Each propeller of a spraying drone has two folding blades on steel bushes, and this piece steadies the bushes' upper ends, 12,000 times a year. From the rotor's axis, on the seat that the hub's posts offer, the 12 mm bushes stand at x = ±32 and end 4.4 mm above the seat, where a screw and an 18 mm washer are tightened on each; four M4 screws pass at (±4.5, ±14.8), and a 36 mm thrust washer with a 20 mm bore lies against the underside round each bush. At 3,800 rpm each blade pulls outward with 4.1 kN, shared about equally with the hub below, and lifts with up to 105 N, outdoors and in the wet.

A bush held only at its foot would bend under the blade, so this plate makes it a beam held at both ends. The part is flat and 12,000 are needed, so I pierce and blank it from 5052-H32 sheet, then ream the two pivot holes to 12 mm, because punched holes would not be true enough for the bushes.

The sheet is 4 mm thick. That leaves the bush 0.4 mm proud, so its screw clamps the bush and not the plate, and the blade stays free to turn. Round each pivot the plate is 26 mm wide, which leaves 14 × 4 = 56 mm² beside the hole. Half the pull gives 37 MPa there, and even all of it only 73 MPa. Bending from the blades' lift is not in that sum and needs a spin test.

The 26 mm ends also cover the inner part of the thrust washers. In the middle the plate widens to 43 mm for the four screws, and it has a 10 mm hole at its centre.

The part in CadQuery (millimetres):

```python
"""Hub plate."""

import math
import cadquery as cq

CLEAR = {3: 3.4, 4: 4.5, 5: 5.5, 6: 6.6}  # clearance holes
BLADE_PIVOT = 32
HUB_W = 26
HUB_SCREW_CIRCLE = 31
TOP_PLATE_T = 4
PIVOT_D = 12
HUB_SCREWS = [(HUB_SCREW_CIRCLE / 2 * math.cos(math.radians(a)), HUB_SCREW_CIRCLE / 2 * math.sin(math.radians(a))) for a in (73, 107, 253, 287)]


def hub_plan():
    """A bar for the pivots, with an ear on each side for the screws."""
    bar = cq.Workplane("XY").slot2D(2 * BLADE_PIVOT + HUB_W, HUB_W).extrude(TOP_PLATE_T)
    ears = (
        cq.Workplane("XY")
        .rect(HUB_W, HUB_SCREW_CIRCLE + 12)
        .extrude(TOP_PLATE_T)
        .edges("|Z")
        .fillet(3.5)
    )
    inner = HUB_W / 2 + 1
    return (
        bar.union(ears)
        .edges("|Z")
        .edges(cq.selectors.BoxSelector((-inner, -inner, -1), (inner, inner, TOP_PLATE_T + 1)))
        .fillet(2)
    )


PIVOT_HOLES = [(-BLADE_PIVOT, 0), (BLADE_PIVOT, 0)]
bore = PIVOT_D

plate = (
    hub_plan()
    .faces(">Z")
    .workplane(origin=(0, 0, 0))
    .pushPoints(HUB_SCREWS)
    .hole(CLEAR[4])
    .pushPoints(PIVOT_HOLES)
    .hole(bore)
    .pushPoints([(0, 0)])
    .hole(10)
)

result = plate
```
